A measuring strut is an aluminium tube with a position sensor inside. This piece closes the tube's lower end, forms its half of the joint there, and lets the sensor's cable out.

Measure from the joint's centre along the strut. The tube, Ø65 with a 59 bore, starts at 75 mm. It has three 5.5 holes for M5 screws at 95 mm, at 60°, 180° and 300° from the joint's pin. The cable, Ø5, comes down the middle of the tube and leaves sideways at 58 mm, at 90° to the pin, through an M12 × 1.5 gland.

The joint's cross is 28 wide and 18 high, on Ø8 pins that must sit tight here. The opposite fork's ears reach 25.6 mm from the centre as the joint swings up to 47°. The load is the strut's own 10 kg or so. IP54, indoors, 18 a year.

Everything but the fork is round, so I turn it from 6061 bar in one piece and mill the fork afterwards.

A Ø58.8 plug goes 40 mm into the tube, long enough to hold it straight, with three M5 threads half-way along. A Ø65 shoulder stops the tube at 75 mm and continues its outside down to 40 mm, which gives the gland a full-size body to screw into.

The cable's way is a Ø20 hole from the plug's end, 66 deep. The gland's M12 × 1.5 thread breaks into it from the side. It stops 49 mm from the centre, so 22 mm of solid metal is left above the fork.

On the bare Ø65 round, the gland's hexagon, 15 across flats, would stand 0.9 mm off at the sides and wouldn't seal to IP54. So I spot-face a flat round the thread, Ø18 and 1.3 deep at the middle.

The fork is Ø48 with a slot 28.2 wide and 36 deep, its floor 27 mm from the joint's centre, which clears the opposite ears by 1.4 mm. Its pin seats are reamed to 7.97 and grip the Ø8 pins.

CAD program (CadQuery, mm):

```python
"""Strut foot. The origin is the joint's centre, and x runs along the pin. The tube lies toward -z: 75 mm along the strut is z = -75."""

import math
import cadquery as cq

EDGE = 0.5  # lead-in on every bore, spigot and shaft end

STRUT_D = 65
STRUT_BORE = 59
STRUT_Z = 75
FORK_D, FORK_IN, FORK_R, FORK_THROAT, PIN_D = 48, 14.1, 9, 27, 8
PLUG_L = 40
PIN_SEAT = PIN_D - 0.03
CABLE_WAY = (20, 66)  # diameter and depth
STRUT_SCREWS = (60, 180, 300)
SCREW_THREAD = (5, 11)  # diameter and depth
SCREW_PILOT = (4.2, 12.6)  # diameter and depth of the drill that goes first
STRUT_GLAND_Z = 58
GLAND_THREAD = (12, 28)  # diameter and depth
GLAND_FACE = (18, 1.3)  # the flat that the gland's hexagon seals on: diameter, and depth at the middle


def radial(angle, z, d):
    """A workplane on a cylinder of diameter d, its z pointing outward."""
    a = math.radians(angle)
    out = cq.Vector(math.cos(a), math.sin(a), 0)
    return cq.Workplane(cq.Plane(out * (d / 2) + cq.Vector(0, 0, z), (0, 0, 1), out))


# The turned blank: plug, collar and fork
bottom = -STRUT_Z - PLUG_L
plug_r, strut_r, fork_r = (STRUT_BORE - 0.2) / 2, STRUT_D / 2, FORK_D / 2
foot = (
    cq.Workplane("XZ")
    .polyline([
        (0, bottom),
        (plug_r - EDGE, bottom),
        (plug_r, bottom + EDGE),
        (plug_r, -STRUT_Z),
        (strut_r - EDGE, -STRUT_Z),
        (strut_r, -STRUT_Z + EDGE),
        (strut_r, -40 - EDGE),
        (strut_r - EDGE, -40),
        (fork_r, -40),
        (fork_r, FORK_R - EDGE),
        (fork_r - EDGE, FORK_R),
        (0, FORK_R),
    ])
    .close()
    .revolve(360, (0, 0, 0), (0, 1, 0))
)

# Two ears about the origin, and the pin's seat
wide = FORK_D / 2 + 1
around = (
    cq.Workplane("YZ")
    .moveTo(FORK_R, -FORK_THROAT)
    .lineTo(wide, -FORK_THROAT)
    .lineTo(wide, 2 * FORK_R)
    .lineTo(-wide, 2 * FORK_R)
    .lineTo(-wide, -FORK_THROAT)
    .lineTo(-FORK_R, -FORK_THROAT)
    .lineTo(-FORK_R, 0)
    .threePointArc((0, FORK_R), (FORK_R, 0))
    .close()
    .extrude(wide, both=True)
)
slot = (
    cq.Workplane("XY", origin=(0, 0, -FORK_THROAT))
    .rect(2 * FORK_IN, 2 * wide)
    .extrude(FORK_THROAT + FORK_R)
)
foot = foot.cut(around).cut(slot)
foot = foot.copyWorkplane(radial(0, 0, FORK_D)).cskHole(PIN_SEAT, PIN_SEAT + 2 * EDGE, 90, depth=FORK_D)

# The cable's way, from below
cable_d, cable_depth = CABLE_WAY
foot = foot.cut(cq.Workplane("XY", origin=(0, 0, bottom)).circle(cable_d / 2).extrude(cable_depth))

# The gland's port and the strut's screws
gland_d, gland_depth = GLAND_THREAD
foot = foot.copyWorkplane(radial(90, -STRUT_GLAND_Z, STRUT_D)).cboreHole(gland_d, *GLAND_FACE, depth=gland_depth)

pilot_d, pilot_depth = SCREW_PILOT
for angle in STRUT_SCREWS:
    foot = foot.copyWorkplane(radial(angle, -STRUT_Z - PLUG_L / 2, STRUT_D)).cboreHole(
        pilot_d, *SCREW_THREAD, depth=pilot_depth
    )

result = foot
```
